Design the fixed iron of a two-pole, 115 V shaded-pole pump motor, 38 mm long. The datum is the rotor axis, with Y up.
- Rotor: 42 mm across, 33 mm long, centred. Each end frame enters the bore by 1.5 mm on a 42.58 mm register and must seal there.
- Wound core bar: 21 mm wide, upright at x = -44, 32 mm between shoulders. Its end dovetails are 7 mm at the neck, 10 mm at the tip and 5 mm high. The coil fills x = -64 to -24.
- Two closed copper turns of 3.5 x 2.5 mm strip, with eyes 5.2 mm wide, centred 24.6 mm out at 38 and 218 degrees.
- Two M4 through-screws at y = ±27.
- A 5 mm cooling tube touches y = ±34.5 and x = 24, and crosses the corners at 45 degrees, 14 mm in. Its bends have a 10 mm centre-line radius.
- An M4 x 8 earth screw in each end face at (-47.5, 28.5).

It must run up past half speed under load. We need 20,000 a year.

The iron carries alternating flux, so it is a stack of stamped 0.5 mm electrical steel sheets. The side toward the coil is open between y = ±16, and two dovetail sockets take the wound bar.

The bore is 42.7 mm, which leaves a 0.35 mm gap round the rotor. Beside the rotor the poles are joined by bridges only 1 mm wide. These saturate, so most flux crosses the rotor, yet each sheet stays in one piece.

Each copper turn has one closed slot and one that opens outward, so only the thin land at the bore bypasses it. Under the opposite pole tips the gap is 1.8 mm deeper, to help the run-up past half speed. The corner of this step thins each bridge to 0.87 mm. This step stops with the rotor's 33 mm. The last 2.5 mm at each end keep a round bore for the frames to seal in.

The far corners are cut by 14 mm and rounded to 10 mm, so the tube lies on the straights and its bends stand clear. The earth hole is tapped from both ends, 10 mm deep.

The slots for the copper turns leave 0.1 mm on each side of the strip, so the closed one is 3.7 x 2.7 mm. At the strip's own 3.5 x 2.5 mm, it would have no room to pass through 38 mm of stacked sheets.

Two weld seams along the full 38 mm, on the edge x = -54.5 at y = ±25, hold the stack for tapping and carry the earth. Without them, the sheets' coating would leave the tube's earth screw in front no sure path to the cord's at the rear. The seams stand 0.5 mm proud, clear of coil and tube. The main flux doesn't pass between them, so they add little loss.

The model, in CadQuery:

```python
"""Stator."""

import math

import cadquery as cq

WALL = 3
STACK_L = 38
STACK_H = 69
POLE_W = 48
POLE_CHAMFER = 14
POLE_CORNER = 10
STATOR_BORE = 42.7
BRIDGE, NOTCH_R = 1, 20  # the bridges between the poles saturate, so the flux crosses the rotor
GAP_STEP, GAP_STEP_ARC = 1.8, (-60, -15)  # a wider gap under each leading tip carries the run-up past half speed
YOKE_X, YOKE_W, WINDOW_H = -44, 21, 32  # the yoke is wide enough for 50 Hz
DOVETAIL_NECK = 7
DOVETAIL_W = 10
DOVETAIL_H = 5
SHADE_R, SHADE_ANGLE, SHADE_SPAN, SHADE_W, SHADE_T = 24.6, 38, 10.2, 3.5, 2.5
SHADE_PLAY = 0.1  # on each side of the copper strip, so that it passes through the stacked sheets
ROTOR_L = 33
TIE_R = 27
TIE_HOLE = 4.5
EARTH_SPOT, EARTH_HOLE, EARTH_THREAD = (-47.5, 28.5), 3.3, 10  # tapped in bare steel: at the rear for the cord's earth, in front for the tube's
TIE_ANGLES = (90, 270)
SHORT_SCREW = (4, 8)
SEAM_Y, SEAM_R, SEAM_H = 25, 1, 0.5  # weld seams hold the coated sheets together and carry the earth from end to end


def polar(radius, angle):
    return radius * math.cos(math.radians(angle)), radius * math.sin(math.radians(angle))


def turned(tool, angle):
    return tool.rotate((0, 0, 0), (0, 0, 1), angle)


def dovetail():
    neck, wide, end = DOVETAIL_NECK / 2, DOVETAIL_W / 2, WINDOW_H / 2
    return (
        cq.Workplane("XY")
        .polyline([(-neck, end), (neck, end), (wide, end + DOVETAIL_H), (-wide, end + DOVETAIL_H)])
        .close()
        .extrude(STACK_L / 2, both=True)
    )


def bridge_notch():
    return (
        cq.Workplane("XY")
        .center(STATOR_BORE / 2 + BRIDGE + NOTCH_R, 0)
        .circle(NOTCH_R)
        .extrude(STACK_L / 2, both=True)
        .intersect(cq.Workplane("XY").box(2 * POLE_W, WINDOW_H, STACK_L))
    )


def stator_outline():
    length = POLE_W / 2 - YOKE_X + YOKE_W / 2
    return (
        cq.Workplane("XY")
        .box(length, STACK_H, STACK_L)
        .translate((POLE_W / 2 - length / 2, 0, 0))
        .edges("|Z and >X")
        .chamfer(POLE_CHAMFER)
        .edges("|Z and (not <X)")
        .fillet(POLE_CORNER)
        .edges("|Z and <X")
        .fillet(WALL)
    )


def gap_step():
    return (
        cq.Workplane("XY")
        .polyline([(0, 0), *[polar(STATOR_BORE, angle) for angle in GAP_STEP_ARC]])
        .close()
        .extrude(ROTOR_L / 2, both=True)
        .intersect(cq.Workplane("XY").circle(STATOR_BORE / 2 + GAP_STEP).extrude(ROTOR_L / 2, both=True))
    )


def stator_stack():
    bore = cq.Workplane("XY").circle(STATOR_BORE / 2).extrude(STACK_L / 2, both=True)
    window = cq.Workplane("XY").box(POLE_W, WINDOW_H, STACK_L).translate((-POLE_W, 0, 0))
    stator = stator_outline().cut(bore).cut(window)
    for turn in (0, 180):
        stator = stator.cut(turned(bridge_notch(), turn))
        stator = stator.cut(turned(dovetail(), turn).translate((YOKE_X, 0, 0)))
        # each shading ring has a closed slot and one that opens outward, so that only the thin land at the bore bypasses it
        for side, length in ((1, SHADE_W), (-1, SHADE_W + SHADE_T)):
            slot = (
                cq.Workplane("XY")
                .box(length + 2 * SHADE_PLAY, SHADE_T + 2 * SHADE_PLAY, STACK_L)
                .translate((SHADE_R - SHADE_W / 2 + length / 2, side * (SHADE_SPAN - SHADE_T) / 2, 0))
            )
            stator = stator.cut(turned(slot, SHADE_ANGLE + turn))
    ties = (
        cq.Workplane("XY")
        .pushPoints([polar(TIE_R, angle) for angle in TIE_ANGLES])
        .circle(TIE_HOLE / 2)
        .extrude(STACK_L / 2, both=True)
    )
    earth = cq.Workplane("XY").center(*EARTH_SPOT).circle(EARTH_HOLE / 2).extrude(STACK_L / 2, both=True)
    seams = (
        cq.Workplane("XY", origin=(0, 0, -STACK_L / 2))
        .pushPoints([(YOKE_X - YOKE_W / 2 - SEAM_H + SEAM_R, y) for y in (-SEAM_Y, SEAM_Y)])
        .circle(SEAM_R)
        .extrude(STACK_L)
    )
    stator = stator.cut(ties).cut(earth).union(seams)
    # the gap steps end with the rotor: the end packets keep a round bore for the frames to seal in
    for turn in (0, 180):
        stator = stator.cut(turned(gap_step(), turn))
    return stator


stator = stator_stack()
for z in (-STACK_L / 2, STACK_L / 2 - EARTH_THREAD):
    stator = stator.cut(
        cq.Workplane("XY", origin=(*EARTH_SPOT, z)).circle(SHORT_SCREW[0] / 2).extrude(EARTH_THREAD)
    )

result = stator
```
